- A straight gear rack that makes the two halves of a table top move together.
- It meshes with a pinion of module 3, 20 teeth, 20° pressure angle and 5 mm thickness, whose teeth are thinned by 0.3 mm.
- Datum: the pitch line, the wooden seat under the rack, and the inner edge of its table half.
- The pinion starts level with that edge and ends 525 mm behind it.
- The seat runs from 560 behind the edge to 35 in front. Solid wood starts 5.6 mm back from the pitch line and goes on to 45; under the teeth it is cut away.
- The table top passes 9 mm above the seat.
- Slide play can bring the rack 0.6 mm closer to the pinion than nominal.
- Load: a hand's pull, 70 N at most. Indoors, dry, hidden; 2,000 pieces yearly

At 70 N the teeth are hardly loaded, so what matters is that they never jam or run out. I laser-cut the rack from 5 mm mild steel and zinc-plate it.

Travel takes 525 / 9.42 = 55.7 pitches. With about three spare teeth at each end that makes 62, or 584 mm, starting three teeth in front of the half's edge.

If the slide lets the rack 0.6 mm closer, the flanks lose 2 x 0.6 x tan 20° = 0.44 mm. Thinning these teeth by 0.3, like the pinion's, gives 0.6 of backlash, so they stay free. The gaps are 0.75 deeper than the mating tips need, which also covers the 0.6.

The back lies 22 mm behind the pitch line. Four 4 mm screws, 170 apart and 14 behind that line, go into solid wood. Their heads are countersunk, so 4 mm stays free under the passing top.

CAD program (CadQuery, mm):

```python
"""Rack."""

from math import pi, radians, tan
import cadquery as cq

MODULE = 3
PRESSURE = 20
BACKLASH = 0.6
GEAR_T = 5
RACK_TEETH, RACK_LEAD, RACK_BACK = 62, 3, 22  # RACK_LEAD teeth lie under the rack's own half
RACK_SCREW_X, RACK_SCREW_Y, RACK_SCREW_PITCH = -15, 14, 170
PITCH = MODULE * pi
DEDENDUM = 1.25 * MODULE
CLEAR = {4: 4.5, 5: 5.5}
SINK = {4: 8, 5: 10}
RACK_SCREWS = [(RACK_SCREW_X - k * RACK_SCREW_PITCH, RACK_SCREW_Y) for k in range(4)]


def rack_tooth():
    """One pitch of the rack, from the middle of a gap to the next; the pitch line is y = 0."""
    half, slope = PITCH / 4 - BACKLASH / 4, tan(radians(PRESSURE))
    flank = [(PITCH / 2 - half - y * slope, y) for y in (DEDENDUM, -MODULE)]
    return [(0, DEDENDUM), *flank, *[(PITCH - x, y) for x, y in flank[::-1]], (PITCH, DEDENDUM)]


first, last = RACK_LEAD - RACK_TEETH, RACK_LEAD
teeth = [(k * PITCH + x, y) for k in range(first, last) for x, y in rack_tooth()[1:-1]]
rack = (
    cq.Workplane("XY")
    .polyline([
        (first * PITCH, RACK_BACK),
        (first * PITCH, DEDENDUM),
        *teeth,
        (last * PITCH, DEDENDUM),
        (last * PITCH, RACK_BACK),
    ])
    .close()
    .extrude(GEAR_T)
    .faces(">Z")
    .workplane(origin=(0, 0, GEAR_T))
    .pushPoints(RACK_SCREWS)
    .cskHole(CLEAR[4], SINK[4], 90)
)

result = rack
```
